Folding arm for an anticlockwise rotor of a 100 g drone. Datum: rotor axis, arm's underside z = 0, +x to the hinge; mm.

- Hinge: post of 4.1 at (70, 5), tapering 0.6°; seat at z 3.3, ceiling at z 10.6. Three ramped notches round it, at 31°, 151° and 271° from +x with the arm open, 56° wide at the mouth, 0.6 deep, their ramps rising 0.5 in 15°. A 6 mm spring presses down from z 15.7 to 9.9 with 22 N.
- Turns 118° between pocket walls that bear on its flanks.
- Motor: 8 x 16, axis at z 6.15 along x, from x 9.6 to 25.6; needs cooling air.
- Crown gear: 15.4 across, teeth and web from z 7.55 to 9.3, hub up to z 9.57. Upper shaft bush: 3 x 2.5, flange 4 x 0.5, outer end at z 12.1. Rotor hub: its stub, 4.5 across, turns over the bush and ends at z 12.17.
- A cover closes the underside, screwed at (10.4, ±6.5) and (42, 0), where it reaches up to z 3.7. Its shoe closes the outer side of the pod round the gear, from x -2.5 outward and up to z 6.75. Foam on it presses the motor up.
- Two 0.6 mm leads pass through the hinge.
- Two ribs on the pod, at (-8, ±4.9), are for a propeller guard.
- Thrust up to 0.4 N; up to 200 N·mm when folded by hand.
- 400,000 a year.

Motor, gear and leads all go in from below, so the arm is a channel open at the bottom. That also lets it be injection moulded in ABS without slides. It is 10.6 mm wide and 12 mm deep with 1.0 mm walls, which leaves about 0.2 mm on each side of the can at its axis, after draft. Ribs hollowed to 8 mm hold the motor, and six slots above it let air in.

The hinge allows far less height, so the root thins to 6.5 mm, from z 3.4 to 9.9. Its side walls thicken to about 1.95 mm from x 54 on, which makes up for only part of it: there the root keeps about half the arm's strength in bending, with a section modulus of 34 mm³ against 64. It is weakest just before, from x 53.6 to 54, where it is already thin but its walls are still 1.0 mm: 20 mm³, under a third. Thrust asks little even there, 0.4 x 54 / 20 = 1.1 MPa. Spokes join the eye's hub to its rim.

Three teeth under the hub fit the notches and lift the arm by 0.5 mm as it leaves them. The 0.7 mm above the eye allows that. The bore is 4.3 mm, 0.2 mm over the post, with the same taper.

The leads run round the hub and rise through a slit in the eye.

The part in CadQuery (millimetres):

```python
"""Arm B. It is drawn as the clockwise arm, with y the other way, and mirrored at the end."""

import math
import cadquery as cq

THIN = 1.0  # the arm's walls
DRAFT, RIB_DRAFT, BOSS_DRAFT = 1.0, 0.6, 0.8
SCREW_PILOT, SCREW_BOSS = 1.1, 3.2
ARM_L, EYE_OFFSET, ARM_W, ARM_H = 70.0, 5.0, 10.6, 12.0
ROOT_Z = (3.4, 9.9)
UNDER_RAMP, TOP_RAMP = (47.8, 52.4), (52.0, 53.6)
EYE = (ARM_L, -EYE_OFFSET)
EYE_R, EYE_HUB_R, POST_D, EYE_PLAY = 5.4, 3.3, 4.1, 0.2
POST_DRAFT = 0.6
NECK_FLANK = [(62, ARM_W / 2, 8), (69.2, 0.5, 2)]
NECK_X, NECK_WALL = 54.0, 2.1  # the walls thicken toward the eye
DETENT_ANGLES, DETENT_TIP, DETENT_RAMP = (90, 210, 330), 12, 15  # degrees: places, half a tooth's tip, the turn that lifts it out
DETENT_LIFT = 0.5
DETENT_GAP = 0.1
LEAD_SLIT, LEAD_WAY_Z = 325, 7.0  # the motor's leads run round the eye's hub under this height, and leave on the side that stays inboard
POD_R, POD_TOP, POD_SEAM, POD_SEAM_X = 9.3, 13.4, 6.8, -2.5
POD_WELL_D, POD_BEAD = 6.4, (7.0, 5.3, 2.5)  # round the stub of the rotor's hub; x, y and diameter of the beads between pod and arm
POD_LOBE = [(-1, 8.9), (-8.9, 6.2, 6), (-10.9, 0, 9)]
VENTS = [(12.3 + 4.9 * k, side * 2.3) for k in range(3) for side in (-1, 1)]
EAR_X, EAR_Y, EAR_D, EAR_H, EAR_BOSS_TOP = 10.4, 6.5, 3.7, 3.7, 8.6
COVER_SCREW_X = 42.0
MOTOR_D = 8.0
MOTOR_L = 16.0
MOTOR_X, MOTOR_Z = 9.6, 6.15
CRADLES = (14.75, 24.3)
BUSH_D = 3.0
BUSH_L = 2.5
BUSH_FLANGE_T = 0.5
BUSH_SEATS = (1.5, 10.1)
BUSH_TOP = BUSH_SEATS[1] + BUSH_L - BUSH_FLANGE_T
SIDES = (-1, 1)


def slope(degrees):
    return math.tan(math.radians(degrees))


def polar(r, degrees, centre=(0, 0)):
    return centre[0] + r * math.cos(math.radians(degrees)), centre[1] + r * math.sin(math.radians(degrees))


def rect(x0, x1, y0, y1, r=0):
    return [(x0, y0, r), (x1, y0, r), (x1, y1, r), (x0, y1, r)]


def flip(corners, side):
    return [(c[0], side * c[1], *c[2:]) for c in corners]


def both(half):
    """A half outline and its mirror image across the first axis."""
    return half + [c for c in flip(half, -1)[::-1] if c[1]]


def pairs(*places):
    return [(p[0], side * p[1]) for p in places for side in SIDES]


def outline(corners, inset=0.0):
    """Face through corners (x, y, radius), moved inward by inset."""
    points = [cq.Vector(*c[:2]) for c in corners]
    radii = [c[2] if len(c) > 2 else 0 for c in corners]
    if sum(a.cross(b).z for a, b in zip(points, points[1:] + points[:1])) < 0:
        points, radii = points[::-1], radii[::-1]
    moved = []
    for before, point, after, r in zip(points[-1:] + points[:-1], points, points[1:] + points[:1], radii):
        a, b = (point - before).normalized(), (after - point).normalized()
        inward = cq.Vector(-a.y - b.y, a.x + b.x) * (1 / (1 + a.dot(b)))
        moved.append((point + inward * inset, r and max(r - math.copysign(1, a.cross(b).z) * inset, 0.2)))
    face = cq.Face.makeFromWires(cq.Wire.makePolygon([p for p, _ in moved], close=True))
    for point, r in moved:
        if r:
            corner = min(face.Vertices(), key=lambda v: (v.Center() - point).Length)
            face = face.fillet2D(r, [corner])
    return face


def stack(levels):
    """Straight loft through levels (height, corners, inset)."""
    wires = [outline(corners, inset).moved(cq.Location((0, 0, z))).outerWire() for z, corners, inset in levels]
    return cq.Workplane(obj=cq.Solid.makeLoft(wires, True))


def pad(corners, root, tip, draft=DRAFT, inset=0.0):
    """A pad, rib or pocket: full size at its root or mouth, leaning in toward its tip."""
    if draft:
        return stack([(root, corners, inset), (tip, corners, inset + abs(tip - root) * slope(draft))])
    face = outline(corners, inset).moved(cq.Location((0, 0, root)))
    return cq.Workplane(obj=cq.Solid.extrudeLinear(face, cq.Vector(0, 0, tip - root)))


def boss(places, d, root, tip, draft=BOSS_DRAFT):
    """Round bosses: d at the root, leaning in toward the tip."""
    high = abs(tip - root)
    ends = (d / 2, d / 2 - high * slope(draft))[::1 if tip > root else -1]
    shape = cq.Solid.makeCone(*ends, high) if draft else cq.Solid.makeCylinder(d / 2, high)
    return (
        cq.Workplane("XY")
        .workplane(offset=min(root, tip))
        .pushPoints(places)
        .eachpoint(lambda loc: shape.moved(loc), True)
    )


def pilot(places, mouth, floor):
    """A cored hole in which the screw forms its own thread."""
    return boss(places, SCREW_PILOT + 0.05, mouth, floor)


def lead_in(places, d, mouth, size=0.3):
    """Chamfer at the mouth of a bore that runs on upward."""
    return boss(places, d + 2 * size + 0.2, mouth - 0.1, mouth + size + 0.05, 45)


def profile(corners, reach=40.0):
    """An outline in x and z, run across the piece."""
    return cq.Workplane("XZ", origin=(0, reach, 0)).polyline(corners).close().extrude(2 * reach)


def detent_teeth(tip):
    """The detent's three teeth from their tips at height tip. Their ramps are helical, and bear over their whole width."""
    teeth = cq.Workplane("XY")
    for angle in DETENT_ANGLES:
        halves = [(z, DETENT_TIP + (z - tip) * DETENT_RAMP / DETENT_LIFT) for z in (tip, tip + DETENT_LIFT + 2 * DETENT_GAP)]
        teeth = teeth.add(stack([
            (z, [polar(r, angle + way * half, EYE) for r, way in ((1.6, -1), (4.4, -1), (4.4, 1), (1.6, 1))], 0)
            for z, half in halves
        ]))
    return teeth


def arm_form(inset=0.0):
    """Skin of a clockwise arm; with an inset, the room inside it, open below."""
    half, below = ARM_W / 2, -1.0 * bool(inset)
    if inset:
        plan = [(2, inset - half), (66.5, inset - half), (68.2 - inset / 2, 0.4 - inset), (62 - inset / 2, half - inset, 7), (2, half - inset)]
        under = [(0, -2), (80, -2)]
    else:
        plan = [(2, -half), (63.2, -half, 4), (66.6, -8.7), EYE, (ARM_L, 0.2), *NECK_FLANK[::-1], (2, half)]
        under = [(0, -2), (UNDER_RAMP[0] - 2.7, -2), (UNDER_RAMP[1], ROOT_Z[0]), (80, ROOT_Z[0])]
    lean = inset / 2
    side = [*under, (80, ROOT_Z[1] - inset), (TOP_RAMP[1] - lean, ROOT_Z[1] - inset), (TOP_RAMP[0] - lean, ARM_H - inset), (0, ARM_H - inset)]
    return (
        pad(plan, below, ARM_H + 1, inset=below * slope(DRAFT))
        .union(boss([EYE], 2 * (EYE_R - inset), ROOT_Z[0] + below, ARM_H))
        .intersect(profile(side))
        .union(boss([(0, 0)], 2 * (POD_R - inset), below, ARM_H + 0.3 - inset))
        .union(pad(both(POD_LOBE), POD_SEAM + below, ARM_H - 0.1 - inset, inset=inset))
        .union(boss([(0, 0)], 2 * (8.4 - inset), ARM_H - 2, POD_TOP - 0.6 - inset, 3))
        .union(boss([(0, 0)], 2 * (7.9 - inset), POD_TOP - 0.6 - inset, POD_TOP - inset, 40))
    )


def lead_slit():
    """The leads are laid in from below with their plug on, and rise through this."""
    corners = [polar(r, LEAD_SLIT + turn, EYE) for r, turn in ((EYE_HUB_R + 0.15, -15), (7, -7.5), (7, 7.5), (EYE_HUB_R + 0.15, 15))]
    return pad(corners, ROOT_Z[0] - 1, ARM_H, RIB_DRAFT)


def shoe_cut(reach):
    """The room at the pod's outer side that the cover's shoe fills."""
    return stack([(-1, rect(-reach, POD_SEAM_X + 0.4, -11.5, 11.5), 0), (POD_SEAM, rect(-reach, POD_SEAM_X - 0.05, -11, 11), 0)])


def ear_notch(side):
    """One of the cover's two ears stands in this."""
    return pad(flip(rect(EAR_X - EAR_D / 2 - 0.25, EAR_X + EAR_D / 2 + 0.25, 3.4, 9.5), side), -0.1, EAR_H, 3)


def cradle(x, half, root, tip):
    """A rib across the arm or its cover, hollowed to the motor's can."""
    can = cq.Workplane("YZ", origin=(x - 1, 0, 0)).moveTo(0, MOTOR_Z).circle(MOTOR_D / 2).extrude(2)
    return pad(rect(x - 0.6, x + 0.6, -half, half), root, tip, RIB_DRAFT).cut(can)


ears, roof, half = pairs((EAR_X, EAR_Y)), ARM_H - THIN + 0.2, ARM_W / 2 - 0.6
arm = (
    arm_form()
    .union(boss(ears, SCREW_BOSS, EAR_H, EAR_BOSS_TOP))
    .union(boss(pairs((-8.0, 4.9)), 2.6, POD_SEAM, ARM_H - 1.2, 2))  # ribs for a propeller guard
    .union(boss(pairs(POD_BEAD), POD_BEAD[2], 0, ARM_H - 0.4))
    .union(pad(rect(-12.3, -9.6, -2.3, 2.3, 0.4), POD_SEAM, EAR_H))  # tab that the cover's shoe takes
    .cut(arm_form(THIN))
    .cut(shoe_cut(9.55))
)
for side in SIDES:
    arm = arm.cut(ear_notch(side))
arm = arm.cut(pilot(ears, EAR_H, EAR_H + 4.05))
for x, y in VENTS:
    arm = arm.cut(pad(rect(x - 1.4, x + 1.4, y - 0.85, y + 0.85, 0.8), ARM_H - 1.5, ARM_H + 0.5, 0))

# the inside
arm = (
    arm.union(boss([(0, 0)], POD_WELL_D + 2 * THIN - 0.4, POD_TOP - 0.8, BUSH_TOP - 0.1 - THIN, 15))
    .union(boss([(0, 0)], BUSH_D + 2.2, POD_TOP - 0.8, BUSH_SEATS[1]))
    .cut(boss([(0, 0)], POD_WELL_D, POD_TOP + 0.1, BUSH_TOP - 0.1, 15))
    .cut(boss([(0, 0)], BUSH_D - 0.04, BUSH_SEATS[1], POD_TOP, 0))
    .cut(lead_in([(0, 0)], BUSH_D - 0.04, BUSH_SEATS[1], 0.2))
)
for x in CRADLES:
    arm = arm.union(cradle(x, half, roof, MOTOR_Z + 1.5))
for x in (MOTOR_X - 1.1, MOTOR_X + MOTOR_L + 0.1):
    arm = arm.union(pad(rect(x, x + 1, -half, half), roof, MOTOR_Z + 2.6, RIB_DRAFT))
arm = (
    arm.union(boss([(COVER_SCREW_X, 0)], SCREW_BOSS + 0.3, roof, EAR_H))
    .cut(pilot([(COVER_SCREW_X, 0)], EAR_H, EAR_H + 6))
)

room = ARM_W / 2 - NECK_WALL
neck_walls = (
    pad(rect(NECK_X, 65.5, -ARM_W, -room), ROOT_Z[1] - THIN / 2, ROOT_Z[0], RIB_DRAFT)
    .union(pad(
        [(NECK_X, ARM_W), (69, ARM_W), (69, -2.4), (67.9, -3.0), (60.8, room), (NECK_X, room)],
        ROOT_Z[1] - THIN / 2, ROOT_Z[0], RIB_DRAFT,
    ))
    .intersect(arm_form(THIN / 2))
)
arm = arm.union(neck_walls)

# Spokes from the eye's hub to its rim: the wide one takes the load from the stops, and the leads pass under the short ones.
for angle, wider, end in ((96, 9, ROOT_Z[0]), (10, 0, ROOT_Z[0]), (195, 0, LEAD_WAY_Z), (260, 0, LEAD_WAY_Z)):
    spoke = [polar(r, angle + turn, EYE) for r, turn in ((3, -12 - wider), (5, -7.5 - wider), (5, 7.5 + wider), (3, 12 + wider))]
    arm = arm.union(pad(spoke, ROOT_Z[1] - THIN / 2, end, RIB_DRAFT))
arm = arm.cut(lead_slit())

# the eye's hub, with the detent's teeth
tips = ROOT_Z[0] - DETENT_GAP - DETENT_LIFT
hub = (
    boss([EYE], 2 * EYE_R, *ROOT_Z, 0)
    .union(detent_teeth(tips))
    .intersect(boss([EYE], 2 * EYE_HUB_R, ROOT_Z[1], tips, POST_DRAFT))
)
arm = arm.union(hub).cut(boss([EYE], POST_D + EYE_PLAY, tips, ROOT_Z[1], POST_DRAFT))

result = arm.mirror("XZ")
```
